In each half of a 400 A chopper module, a conductor on a 0.38 mm alumina tile collects the current of two 100 A IGBTs, one on either side, and hands it to the DC minus terminal between them. Taking the module's centre as datum, the tile's edge is 0.5 mm out from the long centre line, and other conductors, at up to 1200 V from this one, start 11 mm out and 20.8 mm to either side; the terminal's foot rests 4.2 to 7.5 mm out and 6.75 mm to either side, and 36 bond wires land 8.5 to 9.4 mm out, up to 17.8 mm to either side. Earthed copper under the tile must stay isolated at 2.5 kV AC, silicone gel covers the circuit, the halves are mirror images, and our shop, which stamps but can't etch copper, must make 100,000 a year.

Without etching, the conductor has to be a separate foil: blanked from 0.3 mm oxygen-free copper and brazed to the tile on a printed pad of active filler, which centres it.

It is a plain rectangle of 40 x 8.7 mm, so the same blank fits both mirrored halves. That size leaves 0.8 mm to the conductors at 1200 V, with gel in the gap, and 1 mm of bare ceramic at the tile's edge, which lengthens the way round to the earthed copper below. The bond wires' feet lie at least 0.8 mm inside the outline.

Each IGBT's 100 A runs inward to the terminal's foot through 8.7 x 0.3 mm, or 38 A/mm². That makes about 0.008 W/mm², and the alumina below resists with 0.38 / 0.024 = 16 mm²K/W, so the copper warms by well under 1 K. Thicker foil would gain little here.

The corners are rounded to 0.4 mm, as sharp ones would wear the punch first.

CAD program (build123d, mm):

```python
"""Minus track. Takes the wires from the emitters and from the reverse diodes' anodes.

The origin is the middle of the foil, which lies 5.85 mm out from the module's long centre line; X runs along that line.
"""

from build123d import *

FOIL_T = 0.3
FOIL_R = 0.4
MINUS_L = 40
MINUS_W = 8.7


def rectangle(length, width):
    return [(x * length / 2, y * width / 2) for x, y in [(-1, -1), (1, -1), (1, 1), (-1, 1)]]


MINUS = rectangle(MINUS_L, MINUS_W)
outline = MINUS

with BuildPart() as copper:
    with BuildSketch() as shape:
        Polygon(outline, align=None)
        fillet(shape.vertices(), FOIL_R)
    extrude(amount=FOIL_T / 2, both=True)

result = copper.part
```
